A light panel sits inside a robot's rectangular steel mast and shines out through three slanted windows. Please design the seal between panel and wall; it must keep out hose jets, sun and ash. We need 60 a year.

Datum: the panel's lower left corner, seen from outside. The panel is 100 mm wide and 390 tall, with 3 mm corners. The windows are parallelograms with 2.2 mm corners, from x 3 to x 42, each 27 mm tall, rising 23 mm to the right. Their lower left corners are at heights 62, 178 and 294.

Four M4 screws clamp the panel from outside at x 95, heights 12, 134, 256 and 378. There are none on the left, and no light may be lost at the windows' edges.

The screws stand on one side only, while the windows come within 3 mm of the other edge. Clamping alone would leave that edge loose. The seal is therefore a full-face sheet, bonded to both panel and wall, and the screws only hold the right side.

EPDM stands water, sunlight and warmth. A thickness of 2 mm takes up the unevenness of a steel tube's wall.

The outline follows the panel. The three openings match the windows exactly, corners included, so the rubber neither shades the light nor leaves a ledge for ash. The screw holes are 4.5 mm, a free fit for M4.

It is laser-cut from sheet. For 60 pieces a year a cutting die would not be worth making.

The part in CadQuery (millimetres):

```python
"""Window gasket. Bonded to both the tube and the light panel

Seen from outside, x runs to the right from the panel's middle and y runs up; the panel's lower left corner is at x -50, y 528.
The wall lies at z = 0, the panel at z = -2.
"""

import cadquery as cq

CLEAR = {3: 3.4, 4: 4.5, 5: 5.5, 6: 6.6, 8: 9, 10: 11, 16: 18}
GASKET = 2
MAST_WINDOWS, WINDOW_X, WINDOW_L, WINDOW_H, WINDOW_RISE = (590, 706, 822), -47, 39, 27, 23
MAST_SCREWS = [(45, 540 + 122 * k) for k in range(4)]

LIGHT_PANEL = (-50, 50), (MAST_SCREWS[0][1] - 12, MAST_SCREWS[-1][1] + 12)

(x0, x1), (y0, y1) = LIGHT_PANEL
gasket = (
    cq.Workplane("XY")
    .center((x0 + x1) / 2, (y0 + y1) / 2)
    .rect(x1 - x0, y1 - y0)
    .extrude(-GASKET)
    .edges("|Z")
    .fillet(3)
)

mast_window = (
    cq.Workplane("XY")
    .polyline([(0, 0), (WINDOW_L, WINDOW_RISE), (WINDOW_L, WINDOW_RISE + WINDOW_H), (0, WINDOW_H)])
    .close()
    .extrude(-GASKET)
    .edges("|Z")
    .fillet(2.2)
)
for y in MAST_WINDOWS:
    gasket = gasket.cut(mast_window.translate((WINDOW_X, y, 0)))

gasket = (
    gasket.faces(">Z")
    .workplane(origin=(0, 0, 0))
    .pushPoints(MAST_SCREWS)
    .hole(CLEAR[4])
)

result = gasket
```
